We need a tread for the drive wheels of a 3 t indoor vehicle. The steel hub's rim is 165 mm in diameter and 70 mm wide, knurled and primed for bonding. It has two grooves, 10 mm wide and 1 mm deep, centred 17.5 mm to each side of the middle. The axle must run 90 mm above the floor. On one side a fixed arm stands 5 mm from the rim's edge.

Each wheel carries 4.8 kN laden and 13.7 kN at the end of its spring travel. It pulls with up to 1.9 kN, and is scrubbed sideways whenever its module turns on the spot. The floor is concrete, sometimes wet. Wheel speeds are used for navigation, so the tread must run true. 120 a year.

Load and scrub on concrete call for a tough elastomer that is bonded and not stretched on. Polyurethane resists wear better than soft rubber, and a thin layer gives little under load, so the rolling radius stays steady for navigation.

The tread is 7.5 mm thick, which brings the wheel to 180 mm. It is moulded directly on to the primed rim, over size, and then turned true to the hub's bore within 0.1 mm.

The material fills the two grooves and forms ribs 10 mm wide and 1 mm high. They key the tyre against side forces, so scrub does not rest on the bond alone. The width stays at the rim's 70 mm, to keep the 5 mm to the arm. Shoulders of 4 mm radius spare the edges when the wheel turns on the spot.

The model, in CadQuery:

```python
"""Tyre. Moulded on to the hub over size; the tread is then turned true to the hub's bore, within 0.1."""

import cadquery as cq

WHEEL_D = 180
WHEEL_W = 70
HUB_D = 165
HUB_GROOVE, HUB_GROOVE_Z, TYRE_SHOULDER = (10, 1), (-WHEEL_W / 4, WHEEL_W / 4), 4  # the grooves key the tyre sideways


def hub_grooves():
    """The corners of the rim's two grooves, upward."""
    rim, (width, depth) = HUB_D / 2, HUB_GROOVE
    return [corner for z in HUB_GROOVE_Z for corner in ((rim, z - width / 2), (rim - depth, z - width / 2), (rim - depth, z + width / 2), (rim, z + width / 2))]


side = WHEEL_W / 2
tyre = (
    cq.Workplane("XZ")
    .polyline([(HUB_D / 2, -side), (WHEEL_D / 2, -side), (WHEEL_D / 2, side), (HUB_D / 2, side), *reversed(hub_grooves())])
    .close()
    .revolve(360, (0, 0, 0), (0, 1, 0))
    .edges(cq.selectors.RadiusNthSelector(-1))
    .fillet(TYRE_SHOULDER)
)

result = tyre
```
